The last wheel of a clockwork train must turn the drive through a right angle, from a horizontal axle to an upright shaft, and speed it up 4.8 times. Depths are from that shaft's centre line, positive to the back. The plates' inner faces lie at -7 and +7 mm. The fixed axle is 1.5 mm thick in front of -0.4 and 2.5 mm behind it. An acetal wheel of 50 teeth, module 0.4 (shift -0.45), drives from an axis 12 mm above, at depths -5.6 to -4.1. The upright shaft carries an acetal pinion of 10 teeth, module 0.4 (shift +0.45), from 8.4 to 11.4 mm below the axle; a steel tab lies 11.8 mm below. Torque reaches 2.3 N mm at 600 rpm. The air may be damp. One per motor, 50,000 motors a year.

Against acetal on both sides I use PA6, moulded as one piece: a 10-tooth pinion in front, a sleeve, and a 1 mm disc with 48 crown teeth on its front face. The crown teeth lie between 9.5 and 10.4 mm radius, which clears the tab. They carry only 2.3 / 9.6 = 0.24 N.

The upright pinion pushes the crown teeth backward, so I let that push locate the wheel. A hub of 2.2 mm radius runs against the back plate, and the mesh depth is set from there. The front end stops 0.9 mm short of the front plate. Nylon swells in damp air, and this gap takes the growth and also the stub of the gate.

The bore follows the axle's two steps with 0.12 mm of play on diameter. Its own step stays 0.3 mm clear of the axle's shoulder, so the two never fight the back plate for the thrust.

The model, in CadQuery:

```python
"""Crown wheel. Crown and pinion in one. It runs on both steps of its axle, and its teeth thrust it against the back plate; its front end is free, with room to swell and for the gate's stub."""

import math
import cadquery as cq

MODULE, PRESSURE_ANGLE, SHIFT, BACKLASH = 0.4, 20, 0.45, 0.05    # backlash: off each tooth
CROWN_TEETH = 48
PINION_TEETH = 10
CROWN_STEP_UP = CROWN_TEETH / PINION_TEETH
PINION_R, WHEEL_R = (1.6, 2.5), (9.3, 10.25)    # root, tip
PLATE_Y = 7
PIVOT_D = 1.5
HUB_PLAY = 0.12
END_PLAY = 0.1
PILLAR_D = 2.5
AXLE_SHOULDER_Y = -0.4
CROWN_PINION_Y, CROWN_DISC_Y, CROWN_TEETH_R, CROWN_TIP_Y = (-6.1, -2), (2.6, 3.6), (9.5, 10.4), 1.76    # as it runs, with its hub thrust against the back plate
BOSS_R, CROWN_SLEEVE_R, CROWN_HUB_R = 1.55, 2.6, 2.2


def polar(r, degrees):
    return r * math.cos(math.radians(degrees)), r * math.sin(math.radians(degrees))


def turned(profile):
    """Revolves the points (radius, z) about z."""
    return cq.Workplane("XZ").polyline(profile).close().revolve(360, (0, 0, 0), (0, 1, 0))


def tooth_half(teeth, r):
    """Half the angle that a pinion's or wheel's tooth takes at the radius r, in radians."""
    pitch, pressure = MODULE * teeth / 2, math.radians(PRESSURE_ANGLE)
    involute = lambda a: math.tan(a) - a
    thick = MODULE * (math.pi / 2 + 2 * (SHIFT if teeth == PINION_TEETH else -SHIFT) * math.tan(pressure)) - BACKLASH
    return thick / (2 * pitch) + involute(pressure) - involute(math.acos(min(pitch * math.cos(pressure) / r, 1)))


def gear(teeth, span, turn):
    """Teeth from one depth to another: radial up to the base circle, involute beyond. The first tooth lies at the angle turn."""
    (root, tip), base = PINION_R if teeth == PINION_TEETH else WHEEL_R, MODULE * teeth / 2 * math.cos(math.radians(PRESSURE_ANGLE))
    at = lambda k, s, r: polar(r, turn + 360 * k / teeth + s * math.degrees(tooth_half(teeth, r)))
    middle = base + 0.4 * (tip - base)
    outline = cq.Workplane("XY", origin=(0, 0, span[0])).moveTo(*at(0, -1, root))
    for k in range(teeth):
        outline = (
            outline.lineTo(*at(k, -1, base))
            .threePointArc(at(k, -1, middle), at(k, -1, tip))
            .lineTo(*at(k, 1, tip))
            .threePointArc(at(k, 1, middle), at(k, 1, base))
            .lineTo(*at(k, 1, root))
        )
        if k < teeth - 1:
            outline = outline.lineTo(*at(k + 1, -1, root))
    return outline.close().extrude(span[1] - span[0])


def crown_tooth_section(r):
    """At each radius a crown tooth is the rack tooth that rolls there with the upright shaft's pinion."""
    rolling = r / CROWN_STEP_UP
    slope = math.tan(math.acos(MODULE * CROWN_TEETH / 2 * math.cos(math.radians(PRESSURE_ANGLE)) / r))
    half = math.pi * r / CROWN_TEETH - rolling * tooth_half(PINION_TEETH, rolling) - BACKLASH
    side = [(half + slope * (y - rolling), y) for y in (CROWN_TIP_Y, CROWN_DISC_Y[0] + 0.1)]
    return cq.Wire.makePolygon([cq.Vector(u, -r, y) for u, y in side] + [cq.Vector(-u, -r, y) for u, y in side[::-1]], close=True)


(face, back), rim, front = CROWN_DISC_Y, CROWN_TEETH_R[1] + 0.05, CROWN_PINION_Y[0]
small, large, step = (PIVOT_D + HUB_PLAY) / 2, (PILLAR_D + HUB_PLAY) / 2, AXLE_SHOULDER_Y - 3 * END_PLAY

body = turned([(0, front), (BOSS_R, front), (BOSS_R, CROWN_PINION_Y[1]), (CROWN_SLEEVE_R, CROWN_PINION_Y[1]), (CROWN_SLEEVE_R + 0.1, face), (rim, face), (rim, back),
               (CROWN_HUB_R + 0.1, back), (CROWN_HUB_R, PLATE_Y), (0, PLATE_Y)])
pinion = gear(PINION_TEETH, CROWN_PINION_Y, 90 + 180 / PINION_TEETH)
tooth = cq.Solid.makeLoft([crown_tooth_section(r) for r in CROWN_TEETH_R], True)
crown = cq.Workplane("XY").polarArray(0, 0, 360, CROWN_TEETH).eachpoint(lambda place: tooth.moved(place))
bore = turned([(0, -PLATE_Y), (small, -PLATE_Y), (small, step - 0.3), (small + 0.3, step), (large, step), (large, PLATE_Y - 0.2), (large + 0.2, PLATE_Y), (0, PLATE_Y)])

result = body.union(pinion).union(crown).cut(bore)
```
